- Holds a drone's main battery socket on a shelf beside the battery.
- Socket housing: 13 × 27 and 16 deep, standing upright. Two thick leads are already soldered to it.
- Shelf: 6 thick, with a side-open slot 14 wide through which the leads are laid.
- Two M3 threads in the shelf, 13 mm either side of the socket's centre, across its narrow width.
- The battery's strap is 18 mm from the socket's centre on one long end.
- A hand pulls the plug upward after every flight.
- Must come off for service with the leads attached.
- Production: 40 a year.

The leads are too stiff to thread through a closed hole in the shelf. The shelf's slot is therefore open, and this small plate closes over it and holds the socket.

It is 3 mm birch plywood, 36 × 34 mm, with a 13.2 × 27.2 mm opening into which the socket is glued. Half the length is 17 mm, which keeps 1 mm clear of the strap.

Two 3.4 mm holes stand 26 mm apart. Nearly 5 mm of wood remains between each and the opening, so the pull on the plug passes to the screws over a short, stiff path.

A flat outline with three openings is a single laser cut. Undo two screws and socket, plate and leads lift out together.

CAD program (FreeCAD, mm):

```python
"""Socket holder."""

import FreeCAD as App
import Part
from FreeCAD import Vector

BOND = 0.2
PLY = 3
M3_CLEAR = 3.4
QS8 = (13, 27)
HOLDER, HOLDER_SCREWS = (36, 34), 26


def centred_box(length, width, height):
    return Part.makeBox(length, width, height, Vector(-length / 2, -width / 2, -height / 2))


HOLDER_HOLES = [Vector(x, 0, -PLY / 2) for x in (HOLDER_SCREWS / 2, -HOLDER_SCREWS / 2)]


def make_socket_holder():
    plate = centred_box(*HOLDER, PLY)
    corners = [e for e in plate.Edges if e.BoundBox.ZLength > PLY / 2]
    plate = plate.makeFillet(4, corners)
    slot = centred_box(QS8[0] + BOND, QS8[1] + BOND, PLY)
    holes = [Part.makeCylinder(M3_CLEAR / 2, PLY, p) for p in HOLDER_HOLES]
    return plate.cut([slot] + holes)


result = make_socket_holder()
Part.show(result)
```
